- Lower right leg of the gantry that holds a driverless truck's control box and lidar. Also the duct for their cables.
- Heights are from the floor. It stands against the flat outer face of a side plate, which has M10 threads on one vertical line at 740, 815 and 890 mm, for 16 mm long cap screws.
- The cables leave the plate through a 40 mm hole at 590 mm, almost on the same line.
- At 1,125 mm it is welded to a sloping tube, 90 × 60 × 4 mm with the 90 fore and aft. That tube rises 150 mm while running 186 rearward and 72 inward.
- A 72 mm wide cover strip closes the outside, on M8 rivet nuts at 695 and 1,030 mm.
- Load, shared with a left arm: 60 kg, 250 mm rearward, and a 300 N pull at 1,940 mm.
- 200 a year.

I carry the sloping tube's section on down, 90 × 60 × 4 in S235, so that the cables have one smooth duct. The slope leaves the vertical by 53° and also leans inward, so the top is sawn in a compound mitre that halves the bend. Both cut faces then match all round for the weld.

The foot is cut square at 652 mm. Cables leave the plate just below it and enter through the open end, which saves a hole in the tube.

The screws clamp only the inner wall, through three 11 mm holes. Opposite each is a 22 mm hole for the screw's head and the key. Two 11 mm holes take the rivet nuts, and the cover strip then hides them all.

At the top screw each arm sees about 230 N m. On a modulus of 26,100 mm³, rounded corners counted, that is 9 MPa, and the holes lie along the middle of the walls, where bending is least.

CAD program (build123d, mm):

```python
"""Right arm, mirrored from the left one. Origin: the middle of its foot, 652 mm above the floor; x runs rearward and y outward."""

import functools
from build123d import *

CLEAR = {3: 3.4, 4: 4.5, 5: 5.5, 6: 6.6, 8: 9, 10: 11, 12: 13.5, 16: 17.5}
RIVET_NUT = (11, 12)
BODY_Y = 450
ARM_X, ARM_TUBE, ARM_LOW, ARM_KNEE, ARM_BOLTS_Z, ARM_COVER_SCREWS_Z = 1225, (90, 60, 4), 652, 1125, (740, 815, 890), (695, 1030)
BOX_Y = 378
COLUMN_X = 1411
ARM_ELBOW = 1275
CRANK = Vector(COLUMN_X - ARM_X, BODY_Y - BOX_Y, ARM_ELBOW - ARM_KNEE)


class Round(BasePartObject):
    """A cylinder along an axis, from one distance to another."""

    def __init__(self, d, start, end, axis=(0, 0, 1), mode=Mode.ADD):
        super().__init__(Solid.make_cylinder(d / 2, end - start, Plane(Vector(axis) * start, z_dir=axis)), mode=mode)


Y = (0, 1, 0)
Z = (0, 0, 1)
CUT = Mode.SUBTRACT


def drilled(places, d, depth, into=(0, 0, -1)):
    with Locations(*places):
        Round(d, 0, depth, into, mode=CUT)


def tube(size, low, high):
    """Rectangular tube along z, with the corners of a cold-formed section."""
    width, depth, wall = size
    with BuildPart() as piece:
        with BuildSketch(Plane.XY.offset(low)):
            RectangleRounded(width, depth, 2 * wall)
            RectangleRounded(width - 2 * wall, depth - 2 * wall, wall, mode=CUT)
        extrude(amount=high - low)
    return piece.part


def mitre(z, way):
    """The plane that halves the crank's bend, through z on a tube's axis."""
    bend = CRANK.normalized() + Vector(Z)
    return Plane((0, 0, z), z_dir=(way * bend.X, way * bend.Y, bend.Z))


@functools.cache
def make_left_arm():
    depth, wall = ARM_TUBE[1:]
    with BuildPart() as piece:
        add(tube(ARM_TUBE, 0, ARM_KNEE - ARM_LOW + 50))
        split(bisect_by=mitre(ARM_KNEE - ARM_LOW, 1), keep=Keep.BOTTOM)
        drilled([(0, depth / 2, z - ARM_LOW) for z in ARM_BOLTS_Z], CLEAR[10], wall, (0, -1, 0))
        drilled([(0, -depth / 2, z - ARM_LOW) for z in ARM_BOLTS_Z], 22, wall, Y)
        drilled([(0, -depth / 2, z - ARM_LOW) for z in ARM_COVER_SCREWS_Z], RIVET_NUT[0], wall, Y)
    return piece.part


shape = make_left_arm()

with BuildPart() as piece:
    mirror(shape, Plane.XZ)

result = piece.part
```
